This is the lid of a small indoor robot. It closes the electronics bay and comes off for service. Positions are from the middle of the lower deck's front edge: x across, y rearward, mm.

1. It rests on side walls with outer faces at x ±53, y 69 to 179.5, and on a rear wall at y 174 to 178.
2. A servo frame, 12.2 wide, rises through it from the front as far as y 39.5. The neck's rear face is at y 22.
3. A mast of 7 diameter stands at (59.2, 174).
4. Two blocks, 28 long and 8 wide, are fixed under it at (±45, 142). Screws through the walls enter them 5.5 below the lid's underside; the blocks reach 7 above those screws.
5. It must slide back 8, from under the head, and then lift.
6. Each wall may bring 5 N rearward.
7. Quantity: one a year.

The lid needs a flat plate with a notch and two shallow seats, so it is routed from 4 mm PVC board. It runs from y 23, 1 mm behind the neck, to y 182. Its width of 110 mm covers both walls by 2 mm and passes the mast with 0.7 mm to spare.

The notch is open to the front, so the lid can slide back and then lift past the servo frame. It is 13.2 mm wide, 0.5 mm a side more than the frame. It ends at y 41.2, which puts its 1.7 mm corner radii behind the frame's square corners.

The blocks reach 7 mm above their screws and the lid's underside is at 5.5 mm, so their housings are 1.5 mm deep. That leaves 2.5 mm of board above them. The housings roughly place the blocks and give the glue side faces as well, for the walls' 5 N push. The top face has a small dimple.

CAD program (FreeCAD, mm):

```python
"""Upper deck."""

import FreeCAD as App
import Part
from FreeCAD import Vector

DECK_W = 110
DECK_L = 182
DECK_R = 1
THIN_T = 4  # upper deck and walls
UPPER_FRONT = 23
SHEET_PLAY = 0.15  # the cleats' housings have twice this a side
LEAD_IN = 0.4
CUTTER_R = 1.7  # inside corners of grooves
GROOVE_RUN = 1.2  # a housing's round end past its cleat
WALL_X = 53  # outer face of the side walls
CLEAT = (28, 12, 8)  # two under the upper deck take its screws
CLEAT_Y = 142
CLEAT_SEAT = 1.5
LID_PLAY = 0.5  # a side, in the notch round the servo mount
DIMPLE_D = 3.5
DIMPLE_AT = (-23, 138)
PAN_Y = 18
SERVO_L = 22.8
SERVO_W = 12.2
SERVO_EARS = 32.3
SERVO_NOSE = 6.1
SERVO_EAR_TIP = SERVO_NOSE + (SERVO_EARS - SERVO_L) / 2
MOUNT_FRONT = PAN_Y - SERVO_EAR_TIP
MOUNT_BACK = MOUNT_FRONT + SERVO_EARS


def rounded_box(x, y, width, length, height, radius):
    """A box on z = 0, centred on x and y, with its upright edges rounded."""
    box = Part.makeBox(width, length, height, Vector(x - width / 2, y - length / 2, 0))
    upright = [e for e in box.Edges if abs(e.CenterOfMass.z - height / 2) < 1e-4 and e.BoundBox.ZLength > height / 2]
    return box.makeFillet(radius, upright)


def mouth(shape, end):
    """The edges round the openings in a piece's top face (-1) or bottom face (0)."""
    face = sorted(shape.Faces, key=lambda f: f.CenterOfMass.z)[end]
    outer = face.OuterWire
    return [e for w in face.Wires if not w.isSame(outer) for e in w.Edges]


deck = rounded_box(0, (UPPER_FRONT + DECK_L) / 2, DECK_W, DECK_L - UPPER_FRONT, THIN_T, DECK_R)

# the notch round the servo mount
notch_y = MOUNT_BACK + CUTTER_R - SERVO_EARS / 2
deck = deck.cut(rounded_box(0, notch_y, SERVO_W + 2 * LID_PLAY, SERVO_EARS, THIN_T, CUTTER_R))

deck = deck.cut(Part.makeCone(0, DIMPLE_D / 2, DIMPLE_D / 2, Vector(*DIMPLE_AT, THIN_T - DIMPLE_D / 2)))

# the cleats' housings
housing_x = WALL_X - THIN_T - CLEAT[2] / 2
for x in (-housing_x, housing_x):
    deck = deck.cut(
        rounded_box(x, CLEAT_Y, CLEAT[2] + 4 * SHEET_PLAY, CLEAT[0] + 2 * GROOVE_RUN, CLEAT_SEAT, CUTTER_R)
    )
deck = deck.removeSplitter()
deck = deck.makeChamfer(LEAD_IN, mouth(deck, 0))

result = deck
Part.show(result)
```
